Output shaft of a steering servo, from the last gear mesh to the horn and the position sensor. Heights are from the underside of its teeth; mm.

- Pinion: 11 teeth, module 0.3, shift +0.5, centre 6.3 away, from −0.3 to 2.7; reduce 2.82:1. Backlash 0.016, 0.008 from the pinion.
- Wheels on the pinion's axis: two of Ø9.8, from −5.1 to −4.4 and from −1.8 to −0.3; they reach to 1.4 from this shaft's axis.
- Bearings: bore 6, from 3.0 to 5.5, inner ring Ø6.9; bore 2, from −7.8 to −5.3, inner ring Ø3.2. Both slide on.
- Horn: 23-tooth socket, Ø5.9 over Ø5.3, from 6.4 to 9.4; M3 screw reaching 5.2.
- Sensor socket: Ø2 with a flat, 1.5 across, from −8.0 to −10.8.
- End stops: posts between R3.15 and R5, tops at −0.6, joined by a wall at −2.3. Faces ±100° from neutral; stop at ±90°.
- Load: 0.41 N·m, with 51 N sideways at 9.2.
- 12,000 a year.

Any joint between teeth, horn and sensor would add play, so all of it is one piece in 16MnCr5. The teeth are module 0.3, 31 of them by the ratio. A hob would run into the stop lug, which reaches 4.7 mm from the axis right under roots at 4.1 mm. So the piece is moulded in metal, then tapped M3, case-hardened at teeth and lug, and ground on both journals in one holding so that they share an axis.

The spline is slightly smaller than the 6 mm journal, so the upper bearing slips over it. A 6.7 mm collar stops the shaft if the horn is pulled. Below, a 2.5 mm stem passes the two wheels on the pinion's axis with 0.1 mm to spare, so it can be no thicker, and stands on the lower ring. With up to 49 N there, bending at the wheel is 49 × 6.55 / 1.71 = 188 MPa.

The lug spans 20° and ends at −1.8 mm, 0.5 mm above the wall. A ramp on the flat turns the sensor's socket into line as it enters.

The model, in CadQuery:

```python
"""Output gear. Spline, journal, gear, stop lug and stem in one, from the underside of the teeth"""

import math
import cadquery as cq

DRAFT = 0.5
BOSS_TOP = 30
BOSS_LIP = 0.8
JOURNAL_PLAY = 0.006
END_PLAY, LEAD_IN = 0.1, 0.15
STAGES = [(0.2, 9, 48, 0.7), (0.2, 13, 47, 0.8), (0.2, 12, 48, 1.5), (0.3, 11, 31, 2.7)]
PRESSURE_ANGLE, SHIFT = 20, 0.5  # pinions are shifted out, wheels in
BACKLASH = [0.04, 0.03, 0.024, 0.016]  # by stage: widest at the motor, where a tight mesh would stall it and play hardly reaches the horn
PINION_THINNING = 0.008  # the wheels' teeth give the rest of the backlash
TOPPING, ROOT_ROUNDING = 0.1, 0.25  # in modules; pinions of under 12 teeth are topped to keep a land
WHEEL_Z = [18.6, 20.8, 21.9, 23.7]
WELL_Z = 18.4
BEARING_BORE = 6
LOWER_BORE = 2
BEARING_WIDTH = 2.5
BEARING_Z, LOWER_Z = BOSS_TOP - BOSS_LIP - BEARING_WIDTH, WELL_Z - BEARING_WIDTH
COLLAR_D, STEM_D, STEM_FLAT, STEM_END, STEM_RAMP = 6.7, 2.5, 1.5, 13.2, 0.6
SPLINE_TEETH = 23
SPLINE_D = 5.9
SPLINE_ROOT_D = 5.3
SPLINE_TOP = 33.1
THREAD_D, THREAD_DEPTH, TAP_DRILL, TAP_DRILL_DEPTH = 3, 5, 2.5, 6
STOP_ANGLE, STOP_R, STOP_BOTTOM = 20, 4.7, 21.9  # the lug under the output gear
HORN_EDGE = 0.3


def polar(radius, angle):
    return radius * math.cos(math.radians(angle)), radius * math.sin(math.radians(angle))


def tip_diameter(module, teeth, shift):
    return module * (teeth + 2 + 2 * shift - (2 * TOPPING if teeth < 12 else 0))


def root_diameter(module, teeth, shift):
    return module * (teeth - 2.5 + 2 * shift)


def flank(module, teeth, shift, thinning):
    """One flank from the root's rounding to the tip, as (radius, angle from the tooth's middle): radial under the base circle, then three points of the involute."""
    pressure = math.radians(PRESSURE_ANGLE)
    base = module * teeth / 2 * math.cos(pressure)
    root = root_diameter(module, teeth, shift) / 2 + ROOT_ROUNDING * module
    tip = tip_diameter(module, teeth, shift) / 2
    at_base = (math.pi / 2 + 2 * shift * math.tan(pressure) - thinning / module) / teeth + math.tan(pressure) - pressure
    start = max(base, root)
    rolls = [(r, math.acos(base / r)) for r in (start, (start + tip) / 2, tip)]
    points = [(r, math.degrees(at_base - math.tan(roll) + roll)) for r, roll in rolls]
    return [(root, points[0][1]), *points] if root < base else points


def gear_outline(module, teeth, shift, thinning=PINION_THINNING):
    """Spur teeth, with one tooth on +x."""
    side, pitch = flank(module, teeth, shift, thinning), 360 / teeth
    (root, foot), tip = side[0], side[-1][0]
    outline = cq.Workplane("XY").moveTo(*polar(root, -foot))
    for k in range(teeth):
        rising = [polar(r, k * pitch - angle) for r, angle in side]
        falling = [polar(r, k * pitch + angle) for r, angle in reversed(side)]
        if len(side) > 3:
            outline = outline.lineTo(*rising[1])
        outline = (
            outline.threePointArc(rising[-2], rising[-1])
            .threePointArc(polar(tip, k * pitch), falling[0])
            .threePointArc(falling[1], falling[2])
        )
        if len(side) > 3:
            outline = outline.lineTo(*falling[3])
        outline = outline.threePointArc(
            polar(root_diameter(module, teeth, shift) / 2, (k + 0.5) * pitch), polar(root, (k + 1) * pitch - foot)
        )
    return outline.close()


def spline_points():
    """Sanwa output spline: 23 straight-flanked serrations."""
    pitch = 360 / SPLINE_TEETH
    tooth = [(SPLINE_ROOT_D, -0.4), (SPLINE_D, -0.12), (SPLINE_D, 0.12), (SPLINE_ROOT_D, 0.4)]
    return [polar(d / 2, (k + part) * pitch) for k in range(SPLINE_TEETH) for d, part in tooth]


def sector(radius, angle):
    """A slice of a disc, centred on +x."""
    return (
        cq.Workplane("XY")
        .lineTo(*polar(radius, -angle / 2))
        .threePointArc((radius, 0), polar(radius, angle / 2))
        .close()
    )


module, _, teeth, face = STAGES[3]
top, journal_top, collar, lug, shoulder, flat, end = (z - WHEEL_Z[3] for z in (SPLINE_TOP, BOSS_TOP, BEARING_Z - END_PLAY, STOP_BOTTOM, WELL_Z, LOWER_Z - LEAD_IN, STEM_END))
upper, lower = ((bore - JOURNAL_PLAY) / 2 for bore in (BEARING_BORE, LOWER_BORE))

gear = gear_outline(module, teeth, -SHIFT, BACKLASH[3] - PINION_THINNING).extrude(face)

# The stem's shoulder stands on the lower bearing, and the collar meets the upper one if the horn is pulled
stem_root = STEM_D / 2 - shoulder * math.tan(math.radians(DRAFT))
stem = (
    cq.Workplane("XZ")
    .polyline([
        (0, end), (lower - LEAD_IN, end), (lower, end + STEM_RAMP), (lower, shoulder), (STEM_D / 2, shoulder), (stem_root, 0), (COLLAR_D / 2, 0),
        (COLLAR_D / 2, collar), (upper, collar), (upper, journal_top), (0, journal_top),
    ])
    .close()
    .revolve(360, (0, 0, 0), (0, 1, 0))
)
gear = gear.union(stem).union(sector(STOP_R, STOP_ANGLE).extrude(lug))

# Sanwa 23-tooth spline, 3.1 mm proud of the case, with a lead-in
spline = cq.Workplane("XY", origin=(0, 0, journal_top)).polyline(spline_points()).close().extrude(top - journal_top)
horn_edge = (
    cq.Workplane("XZ")
    .polyline([(BEARING_BORE / 2, top - HORN_EDGE), (BEARING_BORE / 2, top), (BEARING_BORE / 2 - HORN_EDGE, top)])
    .close()
    .revolve(360, (0, 0, 0), (0, 1, 0))
)
gear = gear.union(spline).cut(horn_edge)

# Flat below the lower bearing: its ramp turns the potentiometer's shaft into line as it enters
across = STEM_FLAT - (LOWER_BORE - JOURNAL_PLAY) / 2
stem_flat = (
    cq.Workplane("XZ")
    .polyline([(across - 2 * LEAD_IN, end), (STEM_D, end), (STEM_D, flat), (across, flat), (across, end + STEM_RAMP)])
    .close()
    .extrude(STEM_D, both=True)
)
gear = gear.cut(stem_flat)

# M3 for the horn screw
gear = (
    gear.faces(">Z").workplane(origin=(0, 0, top)).hole(THREAD_D, THREAD_DEPTH)
    .faces(">Z").workplane(origin=(0, 0, top)).hole(TAP_DRILL, TAP_DRILL_DEPTH)
)

result = gear
```
